A small steering servo needs a cover that closes the underside of its 40 x 20 mm case, keeps splashes out and protects the circuit board in a 1 m drop. Taking the joint face as datum, the case has a round-ended rebate of 8.85 mm radius on centres 20 mm apart, 1.5 mm deep, widened to 9.55 mm radius over the first 0.45 mm for a 0.6 mm seal cord; the motor's can, 17 mm across, ends 1.3 mm inside the joint, over one end of the rebate; the case's M1.6 threads lie at ±8.25 and ±18.25 mm, for screws with heads 3 mm across and 1.6 mm high. The board, 35.5 x 15.5 x 1 mm with round ends, hangs from the motor's pins with its underside 1.6 mm outside the joint and needs 1.5 mm more for chips; the cover may be 6 mm deep, and 30,000 are made a year.

The cover carries little load but has a lip, screw seats and board supports, and at 30,000 a year a mould makes all of them in one shot. I use PA6-GF30, with 0.6 degrees of draft; only the lip's outside and the screw holes, all under 3 mm long, are straight.

The cover is 4.6 mm deep with a 1.2 mm floor, which leaves 1.8 mm under the board for the chips. A lip of 8.8 mm radius, 1.2 mm high, enters the rebate with 0.05 mm of gap and stops 0.1 mm short of the motor's can. It locates the cover and holds the stretched seal, which the joint squeezes from 0.6 to 0.45 mm.

The screw heads sit in corner notches 1.7 mm deep, so they stay just inside the underside.

The board hangs on soldered pins, which a drop could bend. Four ledges therefore stand 0.2 mm below it and reach 0.65 mm under its long edges. They touch nothing in normal use and catch the board in a knock.

The model, in CadQuery:

```python
"""Bottom cover; z = 0 is its underside, the joint face lies at z = BASE_H and the lip points up."""

import math
import cadquery as cq

WIDTH = 20
LENGTH = 40  # standard servo body
CORNER_R = 1.5
BASE_H = 4.6
DRAFT = 0.6
WALL = 1.2
EDGE_R = 0.4
LEAD_IN = 0.3
ROOM_R = WIDTH / 2 - WALL  # the lip that carries the seal
SCREW_CLEAR = 1.7
SCREW_X, SCREW_Y = 8.25, 18.25
NOTCH_R, NOTCH_BLEND = 2.05, 0.6
LOWER_SEAT_Z = 1.7
OUTPUT_Y = 10
FLOOR_T, LIP_H, LIP_INNER_R = 1.2, 1.2, 7.95
BOARD_Z = 3
LEDGE_X, LEDGE_Y, LEDGE_T, LEDGE_GAP = 7.1, 8.5, 1, 0.2
CORNERS = [(x, y) for y in (-SCREW_Y, SCREW_Y) for x in (-SCREW_X, SCREW_X)]
SLOPE = math.tan(math.radians(DRAFT))


def level(z):
    return cq.Location(cq.Vector(0, 0, z))


def track(radius):
    """The round-ended outline that lip, seal and board share."""
    return cq.Sketch().slot(2 * OUTPUT_Y, 2 * radius, angle=90)


def rounded(z):
    """The case's plain outline at height z."""
    inset = (BASE_H - z) * SLOPE
    return (
        cq.Sketch()
        .rect(WIDTH - 2 * inset, LENGTH - 2 * inset)
        .vertices()
        .fillet(CORNER_R - inset)
    )


def notched(z):
    """The case's outline at height z with a notch for a screw head in each corner."""
    inset = (BASE_H - z) * SLOPE
    draft = (LOWER_SEAT_Z - z) * SLOPE
    notch_r = NOTCH_R + draft
    reach = 2 * notch_r
    inner = cq.selectors.BoxSelector((-SCREW_X, -SCREW_Y, -1), (SCREW_X, SCREW_Y, 1))
    return (
        cq.Sketch()
        .rect(WIDTH - 2 * inset, LENGTH - 2 * inset)
        .rarray(2 * (SCREW_X + notch_r), 2 * (SCREW_Y + notch_r), 2, 2)
        .rect(2 * reach, 2 * reach, mode="s")
        .reset()
        .vertices(-inner)
        .fillet(NOTCH_BLEND - draft)
        .reset()
        .vertices(inner)
        .fillet(notch_r)
        .reset()
    )


def drafted(lower, z0, upper, z1):
    """The solid between two outlines at heights z0 and z1."""
    return cq.Workplane("XY").placeSketch(lower.moved(level(z0)), upper.moved(level(z1))).loft()


def base_room():
    """The inside of the bottom cover, with four ledges that catch the board in a knock; the motor's pins carry it."""
    top = BASE_H + LIP_H
    room = (
        drafted(track(LIP_INNER_R - (top - FLOOR_T) * SLOPE), FLOOR_T, track(LIP_INNER_R), top)
        .faces("<Z")
        .edges()
        .fillet(NOTCH_BLEND)
    )
    width = 2 * (ROOM_R - LEDGE_X)
    spread = 2 * BOARD_Z * SLOPE
    ledge = (
        cq.Workplane("XY", origin=(0, 0, -LEDGE_GAP))
        .rect(width + spread, LEDGE_T + spread)
        .workplane(offset=BOARD_Z)
        .rect(width, LEDGE_T)
        .loft()
        .val()
    )
    ledges = (
        cq.Workplane("XY")
        .rarray(2 * ROOM_R, 2 * LEDGE_Y, 2, 2)
        .eachpoint(lambda loc: ledge.moved(loc))
    )
    return room.cut(ledges)


base = (
    drafted(rounded(LOWER_SEAT_Z), LOWER_SEAT_Z, rounded(BASE_H), BASE_H)
    .union(drafted(notched(0), 0, notched(LOWER_SEAT_Z), LOWER_SEAT_Z))
    .faces("<Z")
    .edges()
    .fillet(EDGE_R)
)

lip = (
    cq.Workplane("XY", origin=(0, 0, BASE_H))
    .placeSketch(track(ROOM_R))
    .extrude(LIP_H)
    .faces(">Z")
    .edges()
    .chamfer(LEAD_IN)
)

screws = cq.Workplane("XY").pushPoints(CORNERS).circle(SCREW_CLEAR / 2).extrude(BASE_H)

result = base.union(lip).cut(base_room()).cut(screws)
```
